Servo motor shaft, 2,000 rpm, 2,000 a year. Stations in mm run rearward from the mounting face.

- Pulley: −67 to −19, bore 35 H7, key 10 x 8 x 50. An end plate bears on the shaft's end at −65, with two M6 screws 16 apart, in a row square to the key
- Lip seal for 40 mm: −2 to 5
- Front bearing, bore 40: 10 to 28, held both ways
- Rotor pack, bore 45: 36 to 124, pressed on from the rear and clamped; its tab is 5.9 wide and 2.5 deep
- Rear bearing, bore 30: 130 to 146
- Encoder hub, bore 10: from 155, with an M4 centre bolt and a flat 4 mm from the axis, in line with the tab

The belt pulls at −44: 1,500 N lasting, 2,100 N at the peak torque of 70 N m.

Everything behind the front bearing goes on from the rear, and the rest from the front, so the diameters fall both ways from a 50 mm collar. The front bearing and the rotor pack each sit between that collar and a circlip.

The weakest section in bending is the front circlip's groove, 37.5 mm across: 2,100 N x 54 mm / 5,180 mm³ = 22 MPa. C45 carries that easily, and it hardens under the seal lip.

The seal's track is 39.95 mm, just under the bearing's 40.01 mm seat, so the bearing slides over it without a scratch. A cone in front of the track leads the lip on.

The shaft is turned from both ends and ground between centres, with reliefs 2 mm wide at three shoulders. The plain mouth of the rear end's M4 hole would be no centre for the grinder, so it has a 60° countersink, 6 mm across and 1.7 mm deep; the centre bolt goes 7.1 mm in, and keeps 5.4 mm of thread. The pack's keyway is open at the rear for the tabs. The stub's flat is milled in line with it, which clocks the encoder to the rotor.

The part in CadQuery (millimetres):

```python
"""Shaft."""

import math
import cadquery as cq

LEAD_IN = 0.5
COARSE = {3: 0.5, 4: 0.7, 5: 0.8, 6: 1, 8: 1.25, 10: 1.5}  # ISO 261 pitches
FRONT_BEARING, FRONT_BEARING_AT = (40, 80, 18), 10  # 6208
REAR_BEARING, REAR_BEARING_AT = (30, 62, 16), 130  # 6206
SEAT_OVER = 0.01  # k5 under an inner ring
SHAFT_CLIP = dict(groove=37.5, t=1.75, lug=6, back=4.4, hole=2.5, gap=5.6)  # DIN 471, 40
CORE_CLIP = dict(groove=42.5, t=1.75, lug=6.7, back=4.7, hole=2.5, gap=6.2)  # DIN 471, 45
CLIP_PLAY = 0.1
STACK_AT, SHEETS, SHEET_T = 40, 160, 0.5
STACK_L = SHEETS * SHEET_T
STACK_END = STACK_AT + STACK_L
CORE_BORE = 45
CORE_GRIP = 0.06
TAB_W = 6
TAB_DEPTH = 3
RING_T = 4
CLIP_LAND = 3.5
SHAFT_D, SHAFT_OUT, SHAFT_STEP, SHAFT_PLAY = 35, 65, -5, 0.01
TRACK_D, TRACK_NOSE_D, TRACK_LEAD = 39.95, 37, 2.5
COLLAR_D, REAR_SHOULDER_D, NECK_D = 50, 37, 17.5
STUB_D, STUB_PLAY, STUB_AT, SHAFT_END, STUB_THREAD, STUB_SCREW = 10, 0.02, 155, 169, 4, 16
STUB_FLAT = 4
STUB_FLAT_L = 8
STUB_CENTRE_D = 6  # the M4 hole's 60 degree mouth, the rear centre for grinding
RELIEF_W, RELIEF_DEPTH, CENTRE_D = 2, 0.3, 5
KEY_W = 10
KEY_L = 50
KEY_FROM_END = 3
KEY_SHAFT_DEPTH = 5
KEYWAY_R = 0.5
KEY_AT = -SHAFT_OUT + KEY_FROM_END + KEY_L / 2
PULLEY_AT = -67
PLATE_T = 3
INNER_SCREWS = 16
INNER_THREAD = 6
INNER_LENGTH = 20
THICK_WASHER = (6.4, 13, 3)
LOCK_WASHERS = {3: (3.1, 6.2, 0.8), 4: (4.1, 7.6, 0.9), 5: (5.1, 9.2, 1.2), 6: (6.1, 11.8, 1.6)}  # DIN 127 B
HUB_L = 22
GRIP = {
    "inner": INNER_LENGTH - THICK_WASHER[2] - LOCK_WASHERS[6][2] - (-SHAFT_OUT - PULLEY_AT + PLATE_T),
    "stub": STUB_SCREW - LOCK_WASHERS[4][2] - (STUB_AT + HUB_L - SHAFT_END),
}


def tan(degrees):
    return math.tan(math.radians(degrees))


def polar(radius, degrees):
    return radius * math.cos(math.radians(degrees)), radius * math.sin(math.radians(degrees))


def bolt_circle(pcd, count, first):
    return [polar(pcd / 2, first + 360 * k / count) for k in range(count)]


def half_section(*corners):
    """A profile to revolve about z. A corner is (diameter, z), and may add "C" and a size: its chamfer."""
    at = [cq.Vector(c[0] / 2, c[1], 0) for c in corners]
    points = []
    for i, corner in enumerate(corners):
        if len(corner) == 4:
            for other in (at[i - 1], at[(i + 1) % len(at)]):
                points.append(at[i] + (other - at[i]).normalized() * corner[3])
        else:
            points.append(at[i])
    return cq.Workplane("XZ").polyline([(p.x, p.y) for p in points]).close()


def tap_depths(thread, grip):
    """Depths of thread and of tap drill for a screw that goes grip deep."""
    threaded = math.ceil(10 * (grip + 1.5 * COARSE[thread]) + 0.5) / 10
    return threaded, math.ceil(10 * (threaded + 1.5 * COARSE[thread]) + 0.5) / 10


def tapped_hole(thread, grip):
    """A blind tapped hole, down from z = 0, that ends in a 140 degree drill point."""
    threaded, drilled = tap_depths(thread, grip)
    core = thread - COARSE[thread]
    return half_section(
        (0, 0), (thread, 0), (thread, -threaded), (core, -threaded), (core, -drilled), (0, -drilled - core / 2 * tan(20))
    ).revolve(360, (0, 0, 0), (0, 1, 0))


def ring_groove(floor, start, end, outside):
    return cq.Workplane("XY", origin=(0, 0, start)).circle(outside / 2).circle(floor / 2).extrude(end - start)


RELIEF = 2 * RELIEF_DEPTH
FRONT_SEAT, REAR_SEAT, CORE_SEAT = FRONT_BEARING[0] + SEAT_OVER, REAR_BEARING[0] + SEAT_OVER, CORE_BORE + CORE_GRIP
END_SEAT, STUB_SEAT = SHAFT_D - SHAFT_PLAY, STUB_D - STUB_PLAY
COLLAR_FROM, COLLAR_TO, CORE_CLIP_AT = FRONT_BEARING_AT + FRONT_BEARING[2], STACK_AT - RING_T, STACK_END + RING_T
CORE_SEAT_END = CORE_CLIP_AT + CORE_CLIP["t"] + CLIP_PLAY + CLIP_LAND
NECK_AT = REAR_BEARING_AT + REAR_BEARING[2]
SHAFT_FRONT = [
    (END_SEAT, -SHAFT_OUT, "C", 1), (END_SEAT, SHAFT_STEP), (TRACK_NOSE_D, SHAFT_STEP), (TRACK_D, SHAFT_STEP + TRACK_LEAD),
    (TRACK_D, FRONT_BEARING_AT), (FRONT_SEAT, FRONT_BEARING_AT), (FRONT_SEAT, COLLAR_FROM), (COLLAR_D, COLLAR_FROM, "C", LEAD_IN),
]
SHAFT_REAR = [
    (COLLAR_D, COLLAR_TO, "C", LEAD_IN), (CORE_SEAT, COLLAR_TO), (CORE_SEAT, CORE_SEAT_END, "C", LEAD_IN), (REAR_SHOULDER_D, CORE_SEAT_END),
    (REAR_SHOULDER_D, REAR_BEARING_AT), (REAR_SEAT, REAR_BEARING_AT), (REAR_SEAT, NECK_AT, "C", 1), (NECK_D, NECK_AT),
    (NECK_D, STUB_AT), (STUB_SEAT, STUB_AT), (STUB_SEAT, SHAFT_END, "C", LEAD_IN),
]
SHAFT_GROOVES = [  # floor diameter, from, to: three grinding reliefs and the two circlips' grooves
    (SHAFT_D - RELIEF, SHAFT_STEP - RELIEF_W, SHAFT_STEP),
    (SHAFT_CLIP["groove"], FRONT_BEARING_AT - SHAFT_CLIP["t"] - CLIP_PLAY, FRONT_BEARING_AT),
    (FRONT_BEARING[0] - RELIEF, COLLAR_FROM - RELIEF_W, COLLAR_FROM),
    (CORE_CLIP["groove"], CORE_CLIP_AT, CORE_SEAT_END - CLIP_LAND),
    (REAR_BEARING[0] - RELIEF, REAR_BEARING_AT, REAR_BEARING_AT + RELIEF_W),
]
TAB_WAY_FROM, TAB_WAY_TO = STACK_AT - TAB_W / 2, CORE_SEAT_END + TAB_W / 2


def keyway(floor, middle, length, wide):
    return (
        cq.Workplane("YZ", origin=(floor, 0, middle))
        .slot2D(length, wide, 90)
        .extrude(wide)
        .faces("<X")
        .edges()
        .fillet(KEYWAY_R)
    )


shaft = half_section(
    (0, -SHAFT_OUT + CENTRE_D / 2 / tan(30)),
    (CENTRE_D, -SHAFT_OUT),
    *SHAFT_FRONT,
    *SHAFT_REAR,
    (STUB_CENTRE_D, SHAFT_END),
    (0, SHAFT_END - STUB_CENTRE_D / 2 / tan(30)),
).revolve(360, (0, 0, 0), (0, 1, 0))
for groove in SHAFT_GROOVES:
    shaft = shaft.cut(ring_groove(*groove, COLLAR_D))
shaft = shaft.cut(keyway(SHAFT_D / 2 - KEY_SHAFT_DEPTH, KEY_AT, KEY_L, KEY_W))
shaft = shaft.cut(keyway(CORE_BORE / 2 - TAB_DEPTH, (TAB_WAY_FROM + TAB_WAY_TO) / 2, TAB_WAY_TO - TAB_WAY_FROM, TAB_W))
inner_hole = tapped_hole(INNER_THREAD, GRIP["inner"]).rotate((0, 0, 0), (1, 0, 0), 180)
for x, y in bolt_circle(INNER_SCREWS, 2, 90):
    shaft = shaft.cut(inner_hole.translate((x, y, -SHAFT_OUT)))
shaft = shaft.cut(tapped_hole(STUB_THREAD, GRIP["stub"]).translate((0, 0, SHAFT_END)))
shaft = shaft.cut(
    cq.Workplane("XY", origin=(STUB_FLAT, 0, SHAFT_END - STUB_FLAT_L))
    .box(STUB_D, STUB_D, STUB_FLAT_L, centered=(False, True, False))
)

result = shaft
```
